Each end of a robot's floor track needs a part that carries a rubber buffer, which stops the carriage if the controls fail. Positions are from the track's centre line and the floor.

- Track end: a flat steel plate whose top is at 145 mm. Two M16 bolts at ±150 mm, 88 mm up, are free for this part, which sits on the outside.
- Buffer: 70 mm across, with an M12 stud 18 mm long; centre 18 mm left, 183 mm up, facing the carriage.
- A cable chain passes over the track end between 50 and 152 mm right, its underside at 148 mm.
- The carriage's underside is at 222 mm.
- Load: 470 kg at 1 m/s, or 235 J. Over about 35 mm of squeeze the force peaks near 14 kN, pushing outward.
- 240 a year.

The buffer pushes 95 mm above the bolts, so the plate bends across their line: 14,000 × 95 = 1.33 kN m. With 380 mm of width less two 17.5 mm holes, 20 mm thickness gives about 58 MPa. At 10 mm it would be at the yield of S235. The thickness also gives the buffer's 18 mm stud full thread.

The plate reaches down to 50 mm, so it levers against the track end well below the bolts. Each bolt then pulls about 14 × 133 / 38 / 2 = 25 kN, which an M16 carries.

The outline is a step. The left side rises to 218 mm, level with the top of the buffer and under the carriage. Right of 40 mm it stops at 140 mm, 8 mm below the chain. One laser cut makes it; the edges are then broken and the M12 hole tapped.

The model, in CadQuery:

```python
"""Stop plate. Carries a buffer; the chain and its cables pass over its low side."""

import cadquery as cq

END_PLATE = 20
JOINT_DOWEL_Z = 88
JOINT_BOLTS = [(s * 150, JOINT_DOWEL_Z) for s in (-1, 1)]
STOP_X, STOP_Z, BUFFER = -18, 183, 70
EDGE_BREAK = 0.4  # on every cut edge that a hand meets
CLEAR = {16: 17.5}

top = STOP_Z + BUFFER / 2
part = (
    cq.Workplane("XZ")
    .polyline([(-190, 50), (190, 50), (190, 140), (40, 140), (40, top), (-190, top)])
    .close()
    .extrude(END_PLATE / 2, both=True)
)
part = part.edges("|Y and (<X or >X or >Z)").fillet(4)
part = part.edges(cq.selectors.NearestToPointSelector((40, 0, 140))).fillet(10)
part = part.faces("<Y or >Y").edges().chamfer(EDGE_BREAK)

front = cq.Workplane("XZ", origin=(0, -END_PLATE / 2, 0))
part = part.copyWorkplane(front).pushPoints(JOINT_BOLTS).hole(CLEAR[16])
part = part.copyWorkplane(front).pushPoints([(STOP_X, STOP_Z)]).hole(12)

result = part
```
